A damper in a prosthetic knee is charged with air through a small valve, sunk in the side of its round head. The port needs a cover that the fitter can pull off by hand.
- Head: 34 mm diameter; the port enters square to its axis.
- Port: plain bore, 6.5 mm across. The valve's collar fills it up to 2.3 mm below the surface.
- The cover must not press on the valve.
- It sees sweat, dirt and traces of mineral oil. The valve itself holds the pressure, so the cover carries none.
- It must stay in through daily walking and survive being refitted at services.
- One per leg, 1,500 a year.

This is a plug that has to grip a plain hole and come out again, so it is rubber, and nitrile because of the oil. It is pressed in a simple mould that parts under the head; nothing is undercut.

The plug is 7.2 mm across in a 6.5 mm port. That squeeze of about a tenth holds it without a lip or thread. It is moulded 1.6 mm long, because rubber keeps its volume: squeezed to 6.5 mm across, the plug grows to about 1.9 mm and stays 0.4 mm clear of the valve's collar. A plug moulded 2.2 mm long, to end 0.1 mm short of the collar, would grow to about 2.6 mm, 0.3 mm more than there is room for, and press on the valve. A 0.5 mm chamfer leads it in.

The head is 8 mm across, enough to stop the plug from going too deep. It stands 2.5 mm high, so that a finger and thumb can take hold of it, and its rim is rounded by 1 mm.

CAD program (build123d, mm):

```python
"""Air cap. z runs outward along the port from the damper's axis; the head's surface is at z = 17."""

import math
from build123d import *

DAMPER_D = 34
AIR_SEAT = 13.5
AIR_PORT_D = 6.5
AIR_CAP_D = 8
AIR_CAP_HEAD = 2.5


def sin(degrees):
    return math.sin(math.radians(degrees))


def tan(degrees):
    return math.tan(math.radians(degrees))


def outline(plane, *points):
    """A face through points (u, v). A third number rounds that corner, or chamfers it if negative; a fourth is the radius of the arc that leads there."""
    spots, edges, ends = [Vector(p[0], p[1]) for p in points], [], []
    for i, (p, here) in enumerate(zip(points, spots)):
        size = p[2] if len(p) > 2 else 0
        back, on = (spots[i - 1] - here).normalized(), (spots[(i + 1) % len(spots)] - here).normalized()
        half = back.get_angle(on) / 2
        reach = size / tan(half) if size > 0 else -size
        ends.append((here + back * reach, here + on * reach, here + (back + on).normalized() * (size / sin(half) - size) if size > 0 else None))
    for i, (p, (start, end, middle)) in enumerate(zip(points, ends)):
        last = ends[i - 1][1]
        if len(p) > 3:
            chord = start - last
            rise = math.copysign(abs(p[3]) - math.sqrt(p[3] ** 2 - chord.length ** 2 / 4), p[3])
            edges.append(Edge.make_three_point_arc(last, (last + start) / 2 + Vector(chord.Y, -chord.X).normalized() * rise, start))
        elif (start - last).length > 1e-6:
            edges.append(Edge.make_line(last, start))
        if (end - start).length > 1e-6:
            edges.append(Edge.make_line(start, end) if middle is None else Edge.make_three_point_arc(start, middle, end))
    return plane * Face(Wire(edges))


def turning(*points):
    """The half section of a piece turned about z, through points (diameter, z), with corners and arcs as for outline."""
    return outline(Plane.XZ, *[(p[0] / 2, *p[1:]) for p in points])


low, seat = AIR_SEAT + 1.9, DAMPER_D / 2  # the plug ends 0.7 short of the valve's collar, and grows by 0.3 as the port squeezes it
with BuildPart() as cap:
    revolve(turning((0, low), (AIR_PORT_D + 0.7, low, -0.5), (AIR_PORT_D + 0.7, seat), (AIR_CAP_D, seat), (AIR_CAP_D, seat + AIR_CAP_HEAD, 1), (0, seat + AIR_CAP_HEAD)), Axis.Z)

result = cap.part
```
